A folded robot is craned on two vertical slings. One eye sits 246 mm right of the swing axis, on a seat 340 mm above the floor. For the other eye there is only a round milled pad, 44 mm across, 206 mm left of the axis and 232 mm above the floor, with an M16 thread for a stud that reaches 25 mm into each side. So that the line between the eyes passes well over the centre of gravity, the second eye must be seated at least 215 mm above that pad. The eye has an M12 shank 22 mm long and pulls up with 1,600 N. A motor's flat side stands 22 mm from the pad's centre. Make 600 a year.

This is a spacer in tension, so I look for bar that needs little work. Bright hexagon bar in C45, 32 mm across flats, is sawn to 242 mm, faced to 240 mm, and tapped M12 at the top and M16 below. The hexagon gives a spanner its grip, so no flats need milling. It is 37 mm over its corners, so it stays on the 44 mm pad and turns clear of the motor, which is 22 mm from its axis. The length raises the line between the eyes by 240 × 246 / 452 = 131 mm at the swing axis. Strength is no issue: 1,600 N on the M12's 84 mm² is 19 MPa. Both threads run 4 mm deeper than their shanks, so eye and post seat on their faces. Zinc plating keeps off rust.

The part in CadQuery (millimetres):

```python
"""Lifting post. Raises the second eye, so that the line between the two eyes passes over the folded robot's centre of gravity"""

import math
import cadquery as cq

PITCH = {2: 0.4, 3: 0.5, 4: 0.7, 5: 0.8, 6: 1, 8: 1.25, 10: 1.5, 12: 1.75, 16: 2}
POINT = math.tan(math.radians(20))
EYE_SHANK = 22
POST = (32, 240)
POST_STUD = (16, 50)


def tap(m, depth):
    core = round(m - PITCH[m], 2)
    drilled = depth + 2.5 * PITCH[m]
    top = 0.01
    return (
        cq.Workplane("XZ")
        .polyline([
            (0, -drilled - core / 2 * POINT),
            (core / 2, -drilled),
            (core / 2, -depth),
            (m / 2, -depth),
            (m / 2, top),
            (0, top),
        ])
        .close()
        .revolve(360, (0, 0), (0, 1))
    )


def hexagon_bar(flats, z0, z1):
    corners = flats / math.cos(math.radians(30))
    return cq.Workplane("XY").workplane(offset=z0).polygon(6, corners).extrude(z1 - z0)


eye_thread = tap(12, EYE_SHANK + 4).translate((0, 0, POST[1]))
stud_thread = tap(POST_STUD[0], POST_STUD[1] / 2 + 4).rotate((0, 0, 0), (1, 0, 0), 180)

post = hexagon_bar(POST[0], 0, POST[1]).cut(eye_thread).cut(stud_thread)

result = post
```
